Small robot wheels need a tread that grips smooth hard floors.

- The wheel is an MDF disc, 110 mm in diameter and 10 mm wide, with a plain flat rim: no groove and no flange.
- Each wheel carries 6 N and drives with up to 59 mN m, suddenly and in both directions. The tread may not creep round the rim or walk off it.
- Outside diameter on the wheel: 115 mm at most.
- Nothing may stand out past the disc's faces, as the body passes close by.
- A worn tread should be replaceable without tools.
- 20 a year; a mould can't be paid for.

With no mould, the ring has to come from rubber that already exists as a tube. A motorcycle inner tube of natural rubber, with a slack bore of 95 mm, is thin and cheap.

On the 110 mm rim it is stretched by 110 / 95 − 1 = 16 %. That tension holds it by friction, with no glue, and an estimated 0.6 N m would be needed to turn it on the rim, ten times the drive torque. It rolls off by hand.

A slack tube can't be cut square, so it is drawn over a 109 mm mandrel and sliced there. On the mandrel the slice is 109 mm inside and 112 mm outside. The width is 9.8 mm, 0.2 less than the disc, which keeps its edges inside the faces.

The tube's moulding seam stays across the tread as a rib 0.25 mm high.

The part in FreeCAD (millimetres):

```python
"""Tyre. A slice of motorcycle inner tube with the tube's moulding seam across it, as stretched: 16 % on the rim, where it holds 0.6 N m."""

import math

import FreeCAD as App
import Part
from FreeCAD import Vector

WHEEL_D = 110
TYRE_T = 1
TYRE_W = 9.8
TYRE_SEAM_W = 1
TYRE_SEAM_H = 0.25
TYRE_BORE = 109
AXLE_Z = WHEEL_D / 2 + TYRE_T

# where the seam's round meets the tyre's outside
seam_x = AXLE_Z + TYRE_SEAM_H - TYRE_SEAM_W / 2
meet_x = (AXLE_Z**2 + seam_x**2 - (TYRE_SEAM_W / 2) ** 2) / (2 * seam_x)
meet_y = math.sqrt(AXLE_Z**2 - meet_x**2)
upper = Vector(meet_x, meet_y, 0)
lower = Vector(meet_x, -meet_y, 0)

outline = Part.Wire([
    Part.Arc(upper, Vector(-AXLE_Z, 0, 0), lower).toShape(),
    Part.Arc(lower, Vector(AXLE_Z + TYRE_SEAM_H, 0, 0), upper).toShape(),
])
tyre = Part.Face(outline).extrude(Vector(0, 0, TYRE_W))
tyre = tyre.cut(Part.makeCylinder(TYRE_BORE / 2, TYRE_W))

result = tyre
Part.show(result)
```
